- Holds the free end of a turning grill basket at any one of three stations, at the height of their drive sockets.
- Datum: axis of the middle station. The others lie 202.8 to each side at the same height.
- The basket ends in a hardened steel shaft, 8 in diameter over a length of 14, turning at 13 rpm. A 12 mm collar runs 1.5 from the plate's inner side.
- The cook lowers the shaft in from above, wearing gloves, and lifts it out the same way.
- It is fixed to the flat inner face of a rim 20 high, whose top is 42 below the axis. The opening there is 692 long.
- Load: about 19 N down at the shaft, in whichever notch it lies.
- Beside open charcoal, near 350 °C; no lubricant.
- Needed: 300 a year.

An open notch lets the shaft drop in, and a V shape also centres it, which a plain slot with clearance would not. The V is 45° wide, and its flanks touch an 8 mm shaft exactly on the axis. Each flank then carries 19 / (2 × sin 22.5°) = 25 N.

The plate is 4 mm stainless 304, laser-cut with all three notches in one pass, so their spacing comes from the machine. It is softer than the shaft, so wear falls on the plate.

The top edge stands 8 mm above the axis, 4 above the shaft. Lips of 6 mm radius widen the mouth to about 23 mm, an easy target for a gloved hand. The root is rounded at 1.5 mm and stays clear of the shaft.

The plate is 70 high, reaching down over the rim's whole face for welding. At 680 long it leaves 6 mm free at each end. Its top corners have a 15 mm radius.

CAD program (FreeCAD, mm):

```python
"""Support plate."""

import FreeCAD as App
import Part
from FreeCAD import Vector
from math import radians, sin, tan

PLATE = 4
RIM_H = 20
RIM_Z = 335
AXIS_Z = RIM_Z + 42
SUPPORT_L, SUPPORT_ABOVE, SUPPORT_R, NOTCH_ANGLE, NOTCH_ROOT, NOTCH_LIP = 680, 8, 15, 45, 1.5, 6
SHAFT_D = 8
CHAIN_P = 6.35
STATION = 32 * CHAIN_P - 0.4  # the drive sockets are driven by chain and stand 0.4 short of 32 chain pitches apart
STATIONS = [(-STATION, 0), (0, 0), (STATION, 0)]

apex = SHAFT_D / 2 / sin(radians(NOTCH_ANGLE / 2))
mouth = (apex + SUPPORT_ABOVE) * tan(radians(NOTCH_ANGLE / 2))
height = SUPPORT_ABOVE + AXIS_Z - RIM_Z + RIM_H


def upright_edges(shape, points):
    """The edges through the plate's thickness at the given (x, y) points."""
    centres = [Vector(x, y, PLATE / 2) for x, y in points]
    return [e for e in shape.Edges if any(e.CenterOfMass.distanceToPoint(c) < 0.001 for c in centres)]


plate = Part.makeBox(SUPPORT_L, height, PLATE, Vector(-SUPPORT_L / 2, SUPPORT_ABOVE - height, 0))
corners = [(-SUPPORT_L / 2, SUPPORT_ABOVE), (SUPPORT_L / 2, SUPPORT_ABOVE)]
plate = plate.makeFillet(SUPPORT_R, upright_edges(plate, corners))

notch = Part.Face(Part.makePolygon([
    Vector(0, -apex, 0),
    Vector(mouth, SUPPORT_ABOVE, 0),
    Vector(-mouth, SUPPORT_ABOVE, 0),
    Vector(0, -apex, 0),
])).extrude(Vector(0, 0, PLATE))
for x, y in STATIONS:
    plate = plate.cut(notch.translated(Vector(x, y, 0)))

# notch roots, then the lips between the rounded ends of the top edge
roots = [(x, y - apex) for x, y in STATIONS]
lips = [(x + side * mouth, y + SUPPORT_ABOVE) for x, y in STATIONS for side in (-1, 1)]
plate = plate.makeFillet(NOTCH_ROOT, upright_edges(plate, roots))
plate = plate.makeFillet(NOTCH_LIP, upright_edges(plate, lips))

result = plate
Part.show(result)
```
